Design the cover that closes a motor's encoder chamber against dust and water jets. From the chamber's centre, its flat round rim reaches out to 82 mm radius and carries four M4 threads at 77 mm radius, on the diagonals. An O-ring of 2 mm cord lies in a 1.6 mm deep groove in the rim, between 70 and 72.8 mm radius. One cable leaves through an M16 × 1.5 gland, 48 mm below the centre. Cooling air from a fan, which starts 57 mm behind the rim, blows over the outside. The yearly need is 1,500.

With the groove in the rim, the cover only has to be a flat disc. It is laser cut from 5052 aluminium sheet and powder coated, and needs no mould.

The diameter is 167 mm, 1.5 mm past the rim all round. The thickness is 4 mm for two reasons. The gland is screwed straight into the sheet, and 4 mm gives its 1.5 mm pitch about 2.7 turns, enough for a gland that only holds a light cable. The disc must also press the O-ring evenly between screws that stand 109 mm apart.

The four screw holes are 4.5 mm. They lie outside the O-ring, so they need no sealing of their own.

CAD program (build123d, mm):

```python
"""Encoder cover."""

import math
from collections import namedtuple
from build123d import *

CAST_R = 2
CHAMBER_R = (66, 82)
COVER_T = 4
COVER_R = 77
COVER_GLAND_Y = -48
PITCH = {3: 0.5, 4: 0.7, 5: 0.8, 6: 1, 8: 1.25, 12: 1.75, 16: 1.5, 32: 1.5}
CLEAR = {3: 3.4, 4: 4.5, 5: 5.5, 6: 6.6, 8: 9}
CUT = Mode.SUBTRACT


def tan(degrees):
    return math.tan(math.radians(degrees))


def polar(r, degrees):
    return r * math.cos(math.radians(degrees)), r * math.sin(math.radians(degrees))


def ring_of(r, count, start=0):
    return [polar(r, start + 360 * k / count) for k in range(count)]


def polygon(points, mode=Mode.ADD):
    points = list(points)
    turning = sum(a[0] * b[1] - a[1] * b[0] for a, b in zip(points, points[1:] + points[:1]))
    Polygon(*(points if turning > 0 else points[::-1]), align=None, mode=mode)


def rods(points, d, z, mode=Mode.ADD):
    with Locations(*[(x, y, sum(z) / 2) for x, y in points]):
        Cylinder(d / 2, abs(z[1] - z[0]), mode=mode)


def spin(profile, mode=Mode.ADD, rounded=()):
    """rounded: the numbers of the corners that get the foundry's radius."""
    with BuildSketch(Plane.XZ) as section:
        polygon(profile)
        for k in rounded:
            fillet(section.vertices().sort_by_distance(profile[k])[0], CAST_R)
    revolve(section.sketch, Axis.Z, mode=mode)


Holes = namedtuple("Holes", "plane points kind d depth mouth", defaults=[0])


def drill_size(holes):
    """Diameter and full depth of the drill: a tap drill goes three pitches past the thread."""
    if holes.kind == "tap":
        return round(holes.d - PITCH[holes.d] + 0.01, 1), holes.depth + 3 * PITCH[holes.d]
    return holes.d, holes.depth


def bore_holes(*sets):
    for holes in sets:
        d, depth = drill_size(holes)
        r, point = holes.d / 2, 0 if holes.kind == "flat" else d / 2 / tan(59)
        mouth = [(holes.mouth / 2, 0), (r, r - holes.mouth / 2)] if holes.mouth else [(r, 0)]
        thread = [(r, -holes.depth), (d / 2, -holes.depth)] if holes.kind == "tap" else []
        with BuildPart(mode=Mode.PRIVATE) as tool:
            spin([(0, 0), *mouth, *thread, (d / 2, -depth), (0, -depth - point)])
        with Locations(*on(holes.plane, holes.points)):
            add(tool.part, mode=CUT)


def on(plane, points):
    return [plane.location * Pos(x, y) for x, y in points]


def facing_front(z):
    return Plane.XY.offset(z)


COVER_SCREWS = ring_of(COVER_R, 4, 45)
ENCODER_COVER_HOLES = [Holes(facing_front(COVER_T), [(0, COVER_GLAND_Y)], "tap", 16, COVER_T + 3)]

with BuildPart() as cover:
    rods([(0, 0)], 2 * CHAMBER_R[1] + 3, (0, COVER_T))
    rods(COVER_SCREWS, CLEAR[4], (0, COVER_T), CUT)
    bore_holes(*ENCODER_COVER_HOLES)

result = cover.part
```
